We need one blade of a three-blade drone propeller that turns clockwise, seen from above.

It swings on a steel sleeve, 5 mm in diameter, 16 mm from the rotor's axis, between two hub plates 8 mm apart. A 0.5 mm washer lies above and below it. Posts 6 mm in diameter stand between the plates, also 16 mm from the axis, 60° to each side of the sleeve. For storage the blade must swing at least 85° each way.

The three blades together lift 17 N at 2,900 rpm in hover and 34 N at 4,200 rpm in short bursts. The next rotor's axis is 529 mm away, with an equal propeller, so stay inside 264 mm radius.

Expect rain, sun and -20 to 50 C, and fatigue over the whole service life. Yearly need: 2,700.

At 2,700 a year a mould pays, and glass-filled nylon stands fatigue and wet weather. All shapes open up or down, so two mould halves do.

The boss is 14 mm across and 7 thick, which fills the room between the washers. It runs without a step into a 12 mm waist that passes the posts at 85.7°. A solid shank would void in the mould, so a pocket cores it from above. The underside, which lift stretches, stays smooth.

At full thrust a blade lifts 11.3 N, about 154 mm outside the waist: 1.7 N m. On a section modulus of some 82 mm3 that is 21 MPa, before the centrifugal pull straightens the blade and relieves it. The pull itself, an estimated 480 N, adds 7 MPa. A spin test must confirm the shank and the bolt hole.

The chord, from edge to edge, is widest, 51 mm, at 77 mm radius with about 21° of pitch. It falls to 10 mm and 9° at the 262 mm tip. The trailing edge is 1 mm thick, so it fills.

CAD program (build123d, mm):

```python
"""Clockwise propeller blade."""

import math
from build123d import *

DRAFT = 0.7
HUB_PCD = 32
HUB_GAP = 8
BLADE_BOSS_D = 14
PROP_R = 262
PIVOT_D = 5
PIVOT_WASHER_T = 0.5
BLADE_EDGE = 1  # the trailing edge is blunt
SHANK_T, SHANK_FLANK = HUB_GAP - 2 * PIVOT_WASHER_T, 1  # the shank runs on flush from the boss; its flanks bulge by so much
SHANK_ROWS = ((0, BLADE_BOSS_D), (3, 13.8), (6, 13.3), (9, 12.6), (13, 12))  # from the bolt, and the width; the waist passes the hub's posts
SHANK_FADE = 0.6  # the share of the shank's square section that is left in the blade's first row
SHANK_POCKET = ((5.5, 3.5), (13, 1.5), (31, 5), (31, -6), (13, -1.5), (5.5, -3.5))  # its floor's corners, from the bolt
POCKET_FLOOR, POCKET_RISE, POCKET_LEAN, POCKET_R, POCKET_DRAFT = 3.2, 2, 3, 1, 5  # the floor rises outward, and leans with the blade's pitch
BLADE_ROWS = ((7.5, -8, 0.6, -1, 7), (13.5, -22, 4, -8.6, 3.8), (16.5, -31, 4.6, -12, 3.4), (16.3, -29.5, 3.9, -9.8, 3.1),
              (15.3, -25.5, 3.1, -7.2, 2.8), (14, -22, 2.4, -5.2, 2.5), (12.8, -19, 1.9, -4, 2.3), (11.5, -16.5, 1.5, -3.1, 2), (10, -14.3, 1.2, -2.4, 1.8),
              (8.5, -12.5, 0.9, -1.9, 1.6), (6.3, -11.3, 0.6, -1.6, 1.4), (-0.5, -10.5, -0.1, -1.3, 1.2))


def tan(degrees):
    return math.tan(math.radians(degrees))


def outline(plane, *points, r=0):
    with BuildSketch(plane) as sketch:
        Polygon(*points, align=None)
        if r:
            fillet(sketch.vertices(), r)
    return sketch.sketch


def peg(d, length, plane, draft=DRAFT):
    """A round boss or core pin that narrows along the plane's normal."""
    return Solid.make_cone(d / 2, d / 2 - length * tan(draft), length, plane) if draft else Solid.make_cylinder(d / 2, length, plane)


def up(x, y, z):
    return Plane((x, y, z), z_dir=(0, 0, 1))


def blend(rows, t):
    """The row at t on the smooth curve that control rows span."""
    while len(rows) > 1:
        rows = [[a + (b - a) * t for a, b in zip(p, q)] for p, q in zip(rows, rows[1:])]
    return rows[0]


BLADE_STEP = (PROP_R - HUB_PCD / 2) / len(BLADE_ROWS)
BLADE_SECTIONS = ([(x, width / 2, -width / 2, 0, 0, SHANK_T, 1) for x, width in SHANK_ROWS]
                  + [(k * BLADE_STEP, *row, SHANK_FADE if k == 1 else 0) for k, row in enumerate(BLADE_ROWS, 1)])


def aerofoil(k, hand):
    """Control points of the kth section's nose, face, trailing edge and back: a cambered foil, sheared to its pitch, that fills out into the shank. hand 1 turns anticlockwise, seen from above."""
    x, lead, trail, high, low, thick, square = BLADE_SECTIONS[k]
    chord, h = lead - trail, thick / 2
    fore, rear, e, camber = blend(((0.35 * chord, BLADE_EDGE / 2, BLADE_EDGE / 2, 0.04 * chord), (SHANK_FLANK, SHANK_FLANK, h, 0)), square)
    crest, heel = lead - fore, trail + rear
    nose, knee, end = crest + fore / 0.75, crest - 0.6 * (crest - trail), heel - rear / 0.75
    curves = (((crest, camber + h), (nose, camber + h), (nose, camber - h), (crest, camber - h)), ((crest, camber - h), (knee, camber - h), (heel, -e)),
              ((heel, -e), (end, -e), (end, e), (heel, e)), ((heel, e), (knee, camber + h), (crest, camber + h)))
    return [[(HUB_PCD / 2 + x, hand * y, z + low + (high - low) * (y - trail) / chord - camber / 2) for y, z in curve] for curve in curves]


def shank_pocket(hand):
    floor = Plane((HUB_PCD / 2, 0, POCKET_FLOOR - SHANK_T / 2)).rotated((hand * POCKET_LEAN, -POCKET_RISE, 0))
    with BuildPart() as pocket:
        extrude(outline(floor, *[(x, hand * y) for x, y in SHANK_POCKET[::-hand]], r=1.5 * POCKET_R), amount=SHANK_T, taper=-POCKET_DRAFT)
        fillet(faces().sort_by(Axis.Z)[0].edges(), POCKET_R)
    return pocket.part


hand = -1

sections = [Face(Wire([Edge.make_bezier(*points) for points in aerofoil(k, hand)])) for k in range(len(BLADE_SECTIONS))]
with BuildPart() as blade:
    loft(sections)
    revolve(split(sections[0], Plane.XZ, Keep.BOTTOM, mode=Mode.PRIVATE), Axis((HUB_PCD / 2, 0, 0), (0, 0, 1)), 180)
    add([shank_pocket(hand), peg(PIVOT_D + 0.2, HUB_GAP, up(HUB_PCD / 2, 0, -HUB_GAP / 2), 0)], mode=Mode.SUBTRACT)

result = blade.part
```
